- Seals a compressor piston against its cylinder. Two sit one above the other on each of two pistons: 80,000 a year.
- Cylinder: honed grey iron, bore 88.0 mm, with an oil film.
- Piston: aluminium, 87.4 mm across at the rings. Each groove is 2.5 mm wide, with its bottom at 81 mm diameter.
- The ring goes on over the piston's crown.
- Pressure above it: 9 bar in service, 17.2 bar when the relief valve opens.
- Stroke 50 mm, up to 3,000 rpm. The ring may run 100 °C hotter than the cylinder.

The ring must spring open over the crown and then press outward for life. Spring steel wire, coiled, slit, heat-set open and ground, does this with little waste at 80,000 a year. A phosphate coat helps it to run in.

As closed in the cylinder it is 87.95 outside and 82 inside, which leaves 0.5 behind it in the groove, so gas pressure can reach its back and press it outward. It is 2.45 high, for 0.05 play in the groove: free to move, with little leakage past its flanks.

The program draws this closed shape and notes the free gap, 7.8. With only 0.4 between its free ends, the ring would lie loose in the 88.0 bore and not press on it at all. So the slit ring is wedged open to 7.8 and heat-set there. Closing it by 7.4 then presses it on the bore with about 0.1 MPa, at a bending stress of about 270 MPa, which spring steel bears easily.

Closed, the gap is 0.4. A ring 100 °C hotter than the bore grows by 276 × 0.000012 × 100 = 0.33 round its edge, so the ends still do not meet. The section is a plain rectangle, which suits coiling and grinding.

The part in FreeCAD (millimetres):

```python
"""Compression ring, drawn as closed in the cylinder, not as it springs open when free."""

import FreeCAD as App
import Part
from FreeCAD import Vector

PLAY = 0.05
BORE = 88
RING_W = 2.5
RING_D = BORE - PLAY
RING_BORE = 82
RING_GAP = 0.4  # as closed; the ring is heat-set to a free gap of 7.8, so that it presses on the bore


outer = RING_D
bore = RING_BORE
gap = RING_GAP
width = RING_W - PLAY

ring = Part.makeCylinder(outer / 2, width)
ring = ring.cut(Part.makeCylinder(bore / 2, width))
ring = ring.cut(Part.makeBox(outer, gap, width, Vector(0, -gap / 2, 0)))

result = ring
Part.show(result)
```
